The part holds a servo motor's wound stator and joins two end bells, whose seats are 127 mm apart. Measured from the front seat, the steel stack (90.2 mm across, 76.3 long) begins 25.8 mm in, enters from the rear, and must stay gripped against 19.8 N m up to 155 °C while it sheds 130 W. The front bell has an O-ring spigot of 88.96 mm, 6.8 long, and eight M3 screws on a 104.4 mm circle, at 30 and 60° in each quarter; the rear bell has one of 89.96 mm, 5.5 long, and four screws on the same circle at 30, 150, 240 and 300°; all reach up to 7.5 mm in, the outside may fill the front flange's 98.3 mm square, less its corners, where four mounting screws sit on a 115 mm circle, and 6,000 are needed a year.

The part must conduct heat and keep one section over 127 mm, so it is extruded in 6063-T6, then bored and tapped. A casting would need draft along the whole length.

The rear bore is 90 mm, which gives 0.2 mm of interference on the stack. Aluminium outgrows steel by 90 x 11.4e-6 x 135 = 0.14 mm at 155 °C, so 0.06 mm still grips. The front bore is 89 mm. The step between them, 25.8 mm from the front, is the stop for the stack, and each bore also takes its bell's spigot. Chamfers lead both O-rings in.

The tube's wall is about 3.5 mm at its thinnest. The outline is a 97 mm tube merged with flats 98 mm apart, whose corners stand out beyond the tube and hold the M3 threads. These are 9 mm deep, for screws that reach 7.5. Two vee grooves run along each side.

The part in CadQuery (millimetres):

```python
"""Housing."""

import math
import cadquery as cq

LEAD_IN = 0.5
TAP_DRILL = {2.5: 2.05, 3: 2.5, 4: 3.3, 6: 5}
FLANGE_T = 10.2
TIE_CIRCLE, TIE_ANGLES = 104.4, (30, 60, 120, 150, 210, 240, 300, 330)
HOUSING_L, HOUSING_W, TUBE_D = 127, 98, 97
TOP_FLAT, SHOULDER, SHOULDER_DROP = 27.6, 31.3, 2
SIDE_FLAT, VEE_AT, VEE_DEPTH, RIB_FOOT = 11.2, 18, 4, 22
FRONT_BORE = 89
STATOR_BORE = 90
TIE_THREAD, TIE_DRILLED = 9, 11
REAR_TIE_ANGLES = (30, 150, 240, 300)
STACK_FRONT = -36


def polar(r, angle):
    return r * math.cos(math.radians(angle)), r * math.sin(math.radians(angle))


def slope(angle):
    return math.tan(math.radians(angle))


TIE_SCREWS = [polar(TIE_CIRCLE / 2, a) for a in TIE_ANGLES]
REAR_TIE_SCREWS = [polar(TIE_CIRCLE / 2, a) for a in REAR_TIE_ANGLES]


def revolved(points):
    """A solid turned about z from (radius, z) points."""
    return cq.Workplane("XZ").polyline(points).close().revolve(360, (0, 0, 0), (0, 1, 0))


def tapped(size, thread, drilled):
    """What drill and tap take out, from z = 0 downward."""
    r = TAP_DRILL[size] / 2
    return revolved([(0, 0), (size / 2, 0), (size / 2, -thread), (r, -thread), (r, -drilled), (0, -drilled - r * slope(20))])


def housing_body():
    """The outside of the housing, from z = 0 downward."""
    half = HOUSING_W / 2
    upper = [(SHOULDER, half - SHOULDER_DROP), (TOP_FLAT, half), (-TOP_FLAT, half), (-SHOULDER, half - SHOULDER_DROP)]
    body = (
        cq.Workplane("XY").circle(TUBE_D / 2).extrude(-HOUSING_L)
        .union(cq.Workplane("XY").rect(HOUSING_W, 2 * SHOULDER).extrude(-HOUSING_L))
        .union(cq.Workplane("XY").polyline(upper + [(-x, -y) for x, y in upper]).close().extrude(-HOUSING_L))
    )
    body = body.edges("|Z").filter(lambda e: abs(math.hypot(e.Center().x, e.Center().y) - TUBE_D / 2) < 0.01).fillet(2.5)
    body = body.edges("|Z").filter(lambda e: math.hypot(e.Center().x, e.Center().y) > half + 6).fillet(0.8)
    for i in (1, -1):
        for j in (1, -1):
            vee = (
                cq.Workplane("XY")
                .polyline([(i * half, j * SIDE_FLAT), (i * (half - VEE_DEPTH), j * VEE_AT), (i * half, j * RIB_FOOT)])
                .close()
                .extrude(-HOUSING_L)
                .edges("|Z").edges("<X" if i > 0 else ">X")
                .fillet(1.5)
            )
            body = body.cut(vee)
    return (
        body.edges("|Z")
        .filter(lambda e: abs(e.Center().x) > half - 0.01 and abs(e.Center().y) < RIB_FOOT + 0.01)
        .fillet(0.5)
    )


STATOR_SHOULDER = STACK_FRONT + FLANGE_T
HOUSING_PROFILE = [
    (STATOR_BORE / 2 + LEAD_IN, -HOUSING_L), (STATOR_BORE / 2, -HOUSING_L + 2 * LEAD_IN), (STATOR_BORE / 2, STATOR_SHOULDER), (FRONT_BORE / 2, STATOR_SHOULDER),
    (FRONT_BORE / 2, -2 * LEAD_IN), (FRONT_BORE / 2 + LEAD_IN, 0),
]

housing = housing_body().cut(revolved([(0, -HOUSING_L), *HOUSING_PROFILE, (0, 0)]))

front_tap = tapped(3, TIE_THREAD, TIE_DRILLED)
for x, y in TIE_SCREWS:
    housing = housing.cut(front_tap.translate((x, y, 0)))

rear_tap = front_tap.rotate((0, 0, 0), (1, 0, 0), 180)
for x, y in REAR_TIE_SCREWS:
    housing = housing.cut(rear_tap.translate((x, y, -HOUSING_L)))

result = housing
```
